An upright turbo pump stores 0.06 L of oil beneath its lower bearing. Design the vessel that hangs there. Depths in mm from the underside of the pump's base.

- Base: flat, with six M6 threads on a circle of 132.
- A bearing carrier, 104 across, lies flush in the base's middle. The gap round it reaches out to 105 and is open to the vacuum, so the seal must lie outside it. Oil and the motor's leads come down through the carrier, within a circle of 66.
- Four screw heads, 8.5 across and 5 high, stand out of the base on a circle of 92.
- A cone on the shaft, up to 19 across, reaches down to 39 and must dip into the oil.
- Left side: a motor socket with thread M16 x 1, 10 long. Right side: a sight glass M16 x 1 with a 12 mm window. The oil's level must show in it.
- Oil is changed with the vessel in place, through M10 x 1 plugs with threads of 8.
- Room: 72 deep, and 200 across between the pump's legs.
- Vacuum inside, air outside.
- 30 vessels a year.

I start from the oil. A well 66 mm across holds 3.4 mL per millimetre, so 0.06 L stands 17.5 mm high. With the floor at 43 mm the level is at 25.5 mm: the cone dips in by 13.5 mm and clears the floor by 4 mm.

The filler hole is placed so that its lower edge lies at that level. Oil poured in runs out again when there is enough. The sight glass is centred at 27 mm, so its window spans the level.

The sump is turned from 6061-T6 and its ports are milled. The floor is 8 mm thick, to hold the drain plug's whole thread. At the top a recess of 102 mm, 6 mm deep, clears the screw heads.

An O-ring of 110 x 2.5 mm lies in a groove in the flange, squeezed by a quarter. The atmosphere presses the sump on the base with about 0.101 x 9,500 mm² = 960 N.

The model, in build123d:

```python
"""Oil sump. The motor's socket sits in its left side, the oil's sight glass in its right, the filler in its front and the drain in its floor."""

import math
from build123d import *

RIGHT = (1, 0, 0)
LEFT = (-1, 0, 0)
BACK = (0, 1, 0)
FRONT = (0, -1, 0)
UP = (0, 0, 1)
SQUEEZED, GROOVE_W = 0.75, 1.3  # an O-ring groove's depth and width, in cords
SUMP_RING = (110, 2.5)
CARRIER_D = 104
SUMP_D, SUMP_H, SUMP_FLANGE, SUMP_T, SUMP_PCD, SOCKET_Z, SOCKET_X = 88, 51, 150, 12, 132, -27, -41
SUMP_BORE, SUMP_FLOOR = 66, 8 - SUMP_H
FILLER_AT, FILLER_SPOT, DRAIN_AT = (0, -42.5, -20.5), 15, (0, -20, -SUMP_H)  # the oil stands up to the filler's lower edge
PORT_SPOT = 25
CLEAR = {3: 3.4, 4: 4.5, 5: 5.5, 6: 6.6, 8: 9, 10: 11, 12: 13.5}
COUNTERBORE = {4: 7.5, 6: 11, 8: 14}
CUT = Mode.SUBTRACT
STANDING = (Align.CENTER, Align.CENTER, Align.MIN)


def aim(at, z=UP, x=None):
    """A place whose z (and x) point as given."""
    return Plane(at, x_dir=x or (BACK if abs(z[0]) > 0.01 else RIGHT), z_dir=z).location


def circle(d, count, start=None):
    """Points on a bolt circle, straddling the axes unless start says otherwise."""
    turns = [math.radians((180 / count if start is None else start) + 360 * k / count) for k in range(count)]
    return [(d / 2 * math.cos(a), d / 2 * math.sin(a)) for a in turns]


def outline(points, plane=Plane.XZ):
    """A closed sketch through the points; a third number rounds that corner."""
    with BuildSketch(plane) as sketch:
        with BuildLine():
            Polyline(*[p[:2] for p in points], close=True)
        make_face()
        for u, v, radius in [p for p in points if len(p) == 3]:
            fillet(sketch.vertices().sort_by_distance((u, v, 0))[0], radius)
    return sketch.sketch


def turn(points, mode=Mode.ADD, arc=360):
    """Revolves a profile of (radius, z) about z."""
    revolve(outline(points), Axis.Z, arc, mode=mode)


def ring(outside, inside, z0, z1, mode=Mode.ADD):
    turn([(inside / 2, z0), (outside / 2, z0), (outside / 2, z1), (inside / 2, z1)], mode)


def rods(d, starts, way, length, mode=Mode.ADD):
    with Locations(*[aim(start, way) for start in starts]):
        Cylinder(d / 2, length, align=STANDING, mode=mode)


def drill(d, starts, way, depth):
    rods(d, starts, way, depth, CUT)


def holes(d, points, z0, z1):
    """Holes along z."""
    drill(d, [(x, y, z0) for x, y in points], UP, z1 - z0)


def face_groove(o_ring, z, into):
    """The groove of an O-ring in the face at z; into is 1 if the metal lies above."""
    bore, cord = o_ring
    ring(bore + 2 * GROOVE_W * cord, bore, z, z + into * SQUEEZED * cord, CUT)


with BuildPart() as sump:
    turn([(0, -SUMP_H), (SUMP_D / 2, -SUMP_H, 5), (SUMP_D / 2, -SUMP_T, 1.5), (SUMP_FLANGE / 2 - 1, -SUMP_T), (SUMP_FLANGE / 2, 1 - SUMP_T), (SUMP_FLANGE / 2, 0),
          (CARRIER_D / 2 - 1, 0), (CARRIER_D / 2 - 1, -6), (SUMP_BORE / 2, -6), (SUMP_BORE / 2, SUMP_FLOOR), (0, SUMP_FLOOR)])
    face_groove(SUMP_RING, 0, -1)
    holes(CLEAR[6], circle(SUMP_PCD, 6, 0), -SUMP_T, 0)
    holes(COUNTERBORE[6], circle(SUMP_PCD, 6, 0), -SUMP_T, 6 - SUMP_T)
    for x, outward, inward in ((SOCKET_X, LEFT, RIGHT), (-SOCKET_X, RIGHT, LEFT)):
        drill(PORT_SPOT, [(x, 0, SOCKET_Z)], outward, 5)
        drill(16, [(x, 0, SOCKET_Z)], inward, 12)
    drill(FILLER_SPOT, [FILLER_AT], FRONT, 5)
    drill(10, [FILLER_AT], BACK, 12)
    drill(10, [DRAIN_AT], UP, SUMP_H + SUMP_FLOOR)

result = sump.part
```
